This is the swinging gearbox housing that carries a floor robot's left drive wheel. y is forward and z up from the wheel's axis; w is outboard from the housing's inboard face.

- Wheel: 66 × 16, inboard, its middle at w = −9. Its outboard face, at w = −1, is open within 27 mm of the axis. A hub collar of 16.6 mm bore begins at w = −2.
- Bush for the axle: 8 × 12 × 8, from w = −7 to 1.
- Gears, by axis and tip radius: (0, 0) 17.3; (21.6, 0) 15.8; (41.2, 0) 12.8. The last two turn on 2 × 16 pins, from w = 0 to 16. A cover lies from w = 14.2 to 16, with blind seats for the pins' outboard ends; three 2.2 × 6.5 tapping screws hold it, at (34.5, −14.4), (30, 17.6) and (−20.6, 0).
- Motor: at (44.8, 14.6), its face on w = 0, can inboard; boss 6.4, two M3 holes 17 apart, square to the line to the nearest gear.
- Pivot pin: 4 × 16 at (62, −4), from w = −3 to 13.
- Spring: hooks on at (62, 31.5), w = 5.8, pulling 14.5 N backward. A rib of the robot's top shell, at w = 10.4, keeps the hook on its peg.
- Upper stop: chassis roof at z = 21.

Wheel load 16.4 N, stall torque 0.6 N m. Dusty floors. 60,000 a year.

Gear centres have to hold while the wheel is loaded from one side, so the housing is a stiff tray in PA6-GF30, moulded in two plates. Floor and walls are 1.8 mm, the walls tapering to 1.5 at the rim, and follow the gears with 0.6 to 0.7 mm of air.

The bush sits in a boss that stands out 7 mm inboard, into the wheel's hub. The bush's middle is then only 6 mm from the tyre's, and the hub collar turns round the boss as a dirt trap. The bush is pressed against a shoulder at w = 1. Both gear pins press into blind seats with 1 mm of floor behind them, so they can't creep out.

A lug ahead of the gears carries pivot and spring. The pivot boss is 10 mm long, and the pin stands out 3 mm at each end. The spring's peg is 3.4 mm at its tip; 14.5 N at 4 mm from the root gives 58 N mm, about 13 MPa. One rib ties the pivot boss to the tray, and another runs up the lug toward the peg. A flat 8 mm wide on top meets the roof as the upper stop.

The model, in CadQuery:

```python
"""Left wheel arm.

x is the brief's y. y is the height above the floor, with the wheel's axis at 33: the brief's z + 33.
z is w until the last step, which mirrors the arm for the left side; in the result z is -w.
"""

from math import atan2, cos, degrees, hypot, radians, sin, sqrt, tan
import cadquery as cq

DRAFT = 0.6
SMALL_COVE = 0.8
SMALL_PILOT = 1.7
SMALL_BOSS = 4.8
PIN_PRESS = 1.98
PIN_BOSS, PIN_PLAY, PIN_FLOOR, LEAD_IN = 4.4, 0.2, 1, 0.3  # gear pins are shut in between blind seats
WELL_Z = 54
CAN_SCREWS = 17
FACE_370 = (6.4, 3)  # bearing boss and screw threads of the 370 can
PINION = (0.5, 10)
WHEEL_STAGES = [(PINION, (0.5, 50)), ((0.7, 12), (0.7, 44)), ((0.8, 12), (0.8, 42))]
CASE_T, HEAD_ROOM_R = 1.8, 3.1  # walls of the gear cases, and room for the head of an M3 screw


def toward(point, distance, angle):
    return point[0] + distance * cos(radians(angle)), point[1] + distance * sin(radians(angle))


def centres(stage):
    return stage[0][0] * (stage[0][1] + stage[1][1]) / 2


def gear_room(gear):
    return gear[0] * (gear[1] / 2 + 1) + 0.4


WHEEL_R = 33
ARM_W = 16
AXLE = (0, WHEEL_R)
SECOND_GEAR = toward(AXLE, centres(WHEEL_STAGES[2]), 0)
FIRST_GEAR = toward(SECOND_GEAR, centres(WHEEL_STAGES[1]), 0)
WHEEL_MOTOR_ANGLE = 76
WHEEL_MOTOR = toward(FIRST_GEAR, centres(WHEEL_STAGES[0]), WHEEL_MOTOR_ANGLE)
PIVOT = (62, 29)
PIVOT_D = 4
ARM_SCREWS = [(34.5, 18.6), (30, 50.6), (-20.6, 33)]
BUSH, BUSH_SHOULDER = (8, 12, 8), 1
BUSH_END = BUSH_SHOULDER - BUSH[2]
SPRING_Z = 64.5
PEG_D = 3.4


def rect(x0, x1, y0, y1, z0, z1):
    """A drafted block that has its size at z0."""
    middle = ((x0 + x1) / 2, (y0 + y1) / 2, z0)
    return cq.Workplane("XY", origin=middle).rect(x1 - x0, y1 - y0).extrude(z1 - z0, taper=DRAFT)


def prism(discs, z0, z1, true_at=None):
    """Discs (radius, place) drawn from z0 to z1, narrowing that way by the draft; they have their size at z0 or at true_at."""
    neutral = z0 if true_at is None else true_at
    slope = tan(radians(DRAFT)) * (1 if z1 > z0 else -1)
    low, high = min(z0, z1), max(z0, z1)
    solids = []
    for r, at in discs:
        cone = cq.Solid.makeCone(
            r - slope * (low - neutral), r - slope * (high - neutral), high - low, cq.Vector(at[0], at[1], low)
        )
        # the seam faces the middle of the arm, clear of the outer walls
        turn = degrees(atan2(SECOND_GEAR[1] - at[1], SECOND_GEAR[0] - at[0]))
        solids.append(cone.rotate(cq.Vector(at[0], at[1], 0), cq.Vector(at[0], at[1], 1), turn))
    return cq.Workplane("XY").newObject(solids).combine()


def holes(d, places, z0, z1):
    return cq.Workplane("XY", origin=(0, 0, z0)).pushPoints(places).circle(d / 2).extrude(z1 - z0)


def bore(d, places, z0, z1):
    """Drafted holes that open toward z0 and are d across at z1."""
    return prism([(d / 2, at) for at in places], z0, z1, true_at=z1)


def bosses(d, places, z0, z1):
    """Round bosses that stand on z0 and are d across at their free end."""
    return prism([(d / 2, at) for at in places], z0, z1, true_at=z1)


def lead_in(d, at, z, way, size=LEAD_IN):
    """Chamfer at the mouth of a hole that runs from z that way."""
    return cq.Workplane(
        obj=cq.Solid.makeCone(d / 2 + size, d / 2 - 0.1, size + 0.1, cq.Vector(at[0], at[1], z), cq.Vector(0, 0, way))
    )


def inside_corners(body):
    """Edges along which two faces meet in a sharp inside corner."""
    solid = body.solids().val()
    corners = []
    for edge in solid.Edges():
        faces = edge.ancestors(solid, "Face").Faces()
        if len(faces) != 2:
            continue
        middle = edge.positionAt(0.5)
        a, b = (face.normalAt(middle) for face in faces)
        if a.cross(b).Length > 0.5 and solid.isInside(middle + (a - b) * 0.01):
            corners.append(edge)
    return corners


def motor_screws(motor, angle):
    """The two holes in a motor's face, square to the line of its first stage."""
    return [toward(motor, CAN_SCREWS / 2, angle + turn) for turn in (90, -90)]


def train_plan(gears, motor, grow, angle):
    """Room round a train's wheels and its motor's screws, with lobes for the larger heads of a 370 motor's screws."""
    lobes = [(HEAD_ROOM_R + grow, at) for at in motor_screws(motor, angle)]
    return [(CAN_SCREWS / 2 + 2.3 + grow, motor)] + lobes + [(gear_room(gear) + grow, at) for gear, at in gears]


ARM_GEARS = list(zip([stage[1] for stage in WHEEL_STAGES], (FIRST_GEAR, SECOND_GEAR, AXLE)))
THRUST_H = 0.8  # bosses on which the gears' hubs run

rim, peg = ARM_W - CASE_T, (PIVOT[0], SPRING_Z)
screws = motor_screws(WHEEL_MOTOR, WHEEL_MOTOR_ANGLE)

arm = prism(
    train_plan(ARM_GEARS, WHEEL_MOTOR, CASE_T, WHEEL_MOTOR_ANGLE) + [(SMALL_BOSS / 2, at) for at in ARM_SCREWS], 0, rim
)
# the gap between the upper screw's boss and the case is solid
arm = arm.union(cq.Workplane("XY").polyline([ARM_SCREWS[1], SECOND_GEAR, screws[0]]).close().extrude(rim))
arm = arm.union(rect(-4, 4, WELL_Z - 3, WELL_Z, 0, rim))  # the flat on top is the upper stop

# the lug that carries pivot and spring
lug = (
    cq.Workplane("XY", origin=(PIVOT[0], (PIVOT[1] + SPRING_Z) / 2, 0))
    .slot2D(SPRING_Z - PIVOT[1] + 7.6, 7.6, 90)
    .extrude(CASE_T)
)
web = (
    cq.Workplane("XY")
    .polyline([
        (PIVOT[0], PIVOT[1] - 3.8),
        peg,
        (WHEEL_MOTOR[0], WHEEL_MOTOR[1] + 8),
        (FIRST_GEAR[0], FIRST_GEAR[1] - 10),
    ])
    .close()
    .extrude(CASE_T)
)
arm = arm.union(lug.union(web))
arm = arm.union(prism([(4.1, PIVOT)], 0, 10))
ribs = rect(FIRST_GEAR[0] + 10, PIVOT[0], PIVOT[1] - 0.9, PIVOT[1] + 0.9, CASE_T, 10).union(
    rect(PIVOT[0] - 0.9, PIVOT[0] + 0.9, PIVOT[1], SPRING_Z - 6, CASE_T, 10)
)
arm = arm.union(ribs)
arm = arm.union(bosses(PEG_D, [peg], CASE_T, 10))

arm = arm.cut(prism(train_plan(ARM_GEARS, WHEEL_MOTOR, 0, WHEEL_MOTOR_ANGLE), rim, CASE_T, true_at=CASE_T))
arm = arm.union(bosses(BUSH[1] + 3.2, [AXLE], 0, BUSH_END))

# the order of the edges can change how coves close at a corner; the body with the most corner faces is kept
corners = inside_corners(arm)
case_r = gear_room(WHEEL_STAGES[0][1]) + CASE_T
rib_root = cq.Vector(FIRST_GEAR[0] + case_r, PIVOT[1] + 0.9, (CASE_T + 10) / 2)
rib_side = min(corners, key=lambda edge: (edge.Center() - rib_root).Length)
others = [edge for edge in corners if edge is not rib_side]
coved = [arm.solids().val().fillet(SMALL_COVE, edges).clean() for edges in ([rib_side] + others, others + [rib_side])]
arm = cq.Workplane(obj=max(coved, key=lambda body: len(body.Faces())))

# the coves beside and on top of the rib meet in a round corner, as left by a ball that rolls over the rib's upper edge
slope = tan(radians(DRAFT))
rib_y = PIVOT[1] + 0.9 - (10 - CASE_T) * slope
ball_r = case_r - 10 * slope + SMALL_COVE  # from the first gear's axis to the ball beside the rib
beside_y = rib_y + SMALL_COVE
beside_x = FIRST_GEAR[0] + sqrt(ball_r**2 - (FIRST_GEAR[1] - beside_y) ** 2)
above_x = FIRST_GEAR[0] + sqrt((ball_r - SMALL_COVE * slope) ** 2 - (FIRST_GEAR[1] - rib_y) ** 2)
swing = hypot(beside_x - above_x, beside_y - rib_y)
roll = cq.Plane(
    origin=(above_x, rib_y, 10 + SMALL_COVE - swing),
    xDir=(beside_x - above_x, beside_y - rib_y, 0),
    normal=(0, 0, -1),
)
ball_path = (
    cq.Workplane(roll)
    .center(0, 0)
    .moveTo(swing, 0)
    .circle(SMALL_COVE - 0.006)  # just clear of the wall and the coves
    .revolve(90, (0, 0, 0), (0, 1, 0))
)
arm = arm.cut(ball_path)

arm = arm.cut(bore(2 * HEAD_ROOM_R, screws, rim, CASE_T))
arm = arm.cut(holes(BUSH[1] - 0.08, [AXLE], BUSH_END, BUSH_SHOULDER))
arm = arm.cut(holes(BUSH[0] + 0.8, [AXLE], BUSH_SHOULDER, CASE_T))
arm = arm.cut(lead_in(BUSH[1] - 0.08, AXLE, BUSH_END, 1, 0.5))

arm = arm.union(bosses(PIN_BOSS, [SECOND_GEAR, FIRST_GEAR], 0, -PIN_PLAY - PIN_FLOOR))
arm = arm.union(bosses(PIN_BOSS, [FIRST_GEAR], CASE_T, CASE_T + THRUST_H))
arm = arm.cut(holes(PIN_PRESS, [FIRST_GEAR, SECOND_GEAR], -PIN_PLAY, CASE_T + THRUST_H))

arm = arm.cut(holes(PIVOT_D - 0.04, [PIVOT], 0, 5))
arm = arm.cut(bore(PIVOT_D - 0.02, [PIVOT], 10, 5))
arm = arm.cut(lead_in(PIVOT_D + 0.08, PIVOT, 10, -1))

# holes for small screws that enter at the rim, cored wider from z = 0 beyond their reach
pilot_end = rim - 5.5
arm = arm.cut(bore(SMALL_PILOT, ARM_SCREWS, rim, pilot_end))
arm = arm.cut(bore(SMALL_PILOT + 0.4, ARM_SCREWS, 0, pilot_end))

arm = arm.cut(holes(FACE_370[0] + 0.15, [WHEEL_MOTOR], 0, CASE_T))
arm = arm.cut(holes(FACE_370[1] + 0.3, screws, 0, CASE_T))

result = arm.mirror("XY")
```
